A forearm swings level on an upright spindle, and this hub is its hinge end. Datum: the spindle's axis and mid-height of the forearm's tube, z up. The tube, 60 mm wide, 90 mm high, wall 4 mm, in weldable steel, is joined to the hub for good.

- Two taper roller bearings 55 × 90 × 23 run back to back; the backs of their outer rings stand at z 36 and z -7.
- Above them comes a shaft seal 65 × 90 × 10, under a drum that turns at z 75. Its lip points up, so that old grease can leave past it.
- The spindle ends at z -44. A push-in cap, 90 × 10, closes the hole below it.

The load bends the joint with 1.6 kNm, about 19 kN on each bearing, as their pressure centres lie some 83 mm apart. Fitters must be able to renew the grease in place, from behind the forearm. The air is dusty. 120 a year.

Bearings, seal and cap all measure 90 mm outside, so the hub needs only two bores of that size, one from each end. They are cut 0.02 mm under, to hold the outer rings tight. Between them an 81 mm bore leaves shoulders 4.5 mm high at z 36 and −7.

The upper end at z 71 holds the seal and stays 4 mm under the drum. The lower end at z −52 puts the cap's floor clear of the spindle.

An outside of 105 mm leaves 7.5 mm of wall round the bearings, and a round hub gives the tube a simple saddle to be welded to. S355 welds well. The hub is turned from thick tube and its seats are bored after welding, which would pull them out of line. An M6 hole for a grease nipple enters between the bearings, where the wall is 12 mm, 120° round from the forearm.

Alone, that would renew the grease of the upper bearing only: the old is driven up through it and out past the seal, but the cap shuts the hub below the lower bearing, and the old grease there would stay. So a second M6 hole goes through the wall at z −33, straight under the nipple, between the lower outer ring, which ends at −24.5, and the cap's rim at −42. An M6 × 6 set screw closes it, within the 7.5 mm of wall, and is taken out while the lower bearing is greased.

The model, in build123d:

```python
"""Elbow hub."""

import math
from types import SimpleNamespace as Sizes
from build123d import *

HOUSED = -0.02
ELBOW_BEARING = Sizes(name="32011", d=55, od=90, t=23, b=23, c=17.5, angle=15, rollers=24, r=1.5, grams=560)


def seats(bearing, bore, shoulders, end, fit=HOUSED):
    """A housing's inside: a seat from each end, and a smaller bore between their shoulders."""
    return [(bearing.od + fit, shoulders[0]), (bore, shoulders[1]), (bearing.od + fit, end)]


RELIEF = Sizes(depth=0.5, ramp=2)  # between a spindle's seats; its ramps lead the pressed cone on
UNDERCUT = Sizes(r=1.6, depth=0.3, w=4, ramp=15)  # DIN 509 form E, for alternating load: the wheel runs out in it, and the cone's corner clears it
VEE = Sizes(flank=17, mouth=20, depth=13, edge=0.5)
ELBOW_HUB_D, ELBOW_HUB_ENDS, ELBOW_SHOULDERS = 105, (-52, 71), (-7, 36)
ELBOW_HUB = Sizes(start=ELBOW_HUB_ENDS[0], outside=[(ELBOW_HUB_D, ELBOW_HUB_ENDS[1])], inside=seats(ELBOW_BEARING, 81, ELBOW_SHOULDERS, ELBOW_HUB_ENDS[1]))
DOWN = (Align.CENTER, Align.CENTER, Align.MAX)
X = Vector(1, 0, 0)


def on(point, out, toward=None):
    """A place on a face, with z pointing out of it."""
    return Location(Plane(origin=point, z_dir=out, x_dir=toward))


def sunk(places, d, depth):
    with Locations(*places):
        Cylinder(d / 2, depth, align=DOWN, mode=Mode.SUBTRACT)


def flank(steps, start, edge, out):
    """The corners (r, z) of one side of a turned piece, with every proud corner chamfered; out is 1 outside, -1 in a bore."""
    radii = [d / 2 for d, _ in steps]
    ends = [start, *(z for _, z in steps)]
    points = []
    for k, r in enumerate(radii):
        for z, way, beside in ((ends[k], 1, k - 1), (ends[k + 1], -1, k + 1)):
            rise = out * (r - radii[beside]) if 0 <= beside < len(radii) else math.inf
            c = min(edge, rise / 4) if rise > 0.1 else 0
            points += [(r - out * c, z), (r, z + way * c)][::way] if c else [(r, z)]
    return points


def flanks(s):
    edge = s.edge if hasattr(s, "edge") else 1
    return flank(s.outside, s.start, edge, 1), flank(s.inside, s.start, edge, -1)


def vee_half(r):
    """Half the groove's width, r outside the drum's rim."""
    return VEE.mouth / 2 + r * math.tan(math.radians(VEE.flank))


def wedge(r0, r1):
    return [(r0, -vee_half(r0)), (r1, -vee_half(r1)), (r1, vee_half(r1)), (r0, vee_half(r0))]


def vee_rims():
    """The chamfers at the groove's mouth, drawn on past the drum."""
    foot, lip = vee_half(-VEE.edge), vee_half(-VEE.edge) + VEE.edge + 1
    return [(-VEE.edge, -foot), (1, -lip), (1, lip), (-VEE.edge, foot)]


def relief(d, z0, z1):
    """Its corners (r, z), with the ramps drawn on past the journal."""
    return [(d / 2 + way * RELIEF.depth, z) for way, z in ((1, z0 - RELIEF.ramp), (-1, z0 + RELIEF.ramp), (-1, z1 - RELIEF.ramp), (1, z1 + RELIEF.ramp))]


def undercut(d, z):
    """Its corners (r, z) under the shoulder at z, before its root is rounded; the ramp is drawn on past the journal."""
    run = UNDERCUT.depth / math.tan(math.radians(UNDERCUT.ramp))
    return [(d / 2 + way * UNDERCUT.depth, at) for way, at in ((1, z - UNDERCUT.w - run), (-1, z - UNDERCUT.w + run), (-1, z), (1, z))]


def turned(s):
    """Revolves a turned piece's section about z, with its grooves cut and its loaded roots rounded."""
    outer, inner = flanks(s)
    with BuildSketch(Plane.XZ) as section:
        Polygon(*outer, *(inner or [(0, outer[0][1]), (0, outer[-1][1])])[::-1], align=None)
        for d, z0, z1 in s.grooves if hasattr(s, "grooves") else []:
            with Locations((d / 2, z0)):
                Rectangle(20, z1 - z0, align=Align.MIN, mode=Mode.SUBTRACT)
        if hasattr(s, "relief"):
            Polygon(*relief(*s.relief)[::-1], align=None, mode=Mode.SUBTRACT)
        if hasattr(s, "undercut"):
            Polygon(*undercut(*s.undercut)[::-1], align=None, mode=Mode.SUBTRACT)
        for d, z, r in s.roots if hasattr(s, "roots") else []:
            fillet(section.vertices().sort_by_distance((d / 2, z))[0], r)
        if hasattr(s, "vee"):
            with Locations((s.vee[0] / 2, s.vee[1])):
                Polygon(*wedge(-VEE.depth, 1), align=None, mode=Mode.SUBTRACT)
                Polygon(*vee_rims(), align=None, mode=Mode.SUBTRACT)
    revolve(section.sketch.faces(), axis=Axis.Z)


ELBOW_NIPPLE = Rot(0, 0, 120) * on((ELBOW_HUB_D / 2, 0, sum(ELBOW_SHOULDERS) / 2), X)
ELBOW_OUTLET = Rot(0, 0, 120) * on((ELBOW_HUB_D / 2, 0, -33), X)  # for the lower bearing's old grease, between its outer ring and the cap; a set screw closes it

with BuildPart() as hub:
    turned(ELBOW_HUB)
    sunk([ELBOW_NIPPLE, ELBOW_OUTLET], 6, 16)

result = hub.part
```
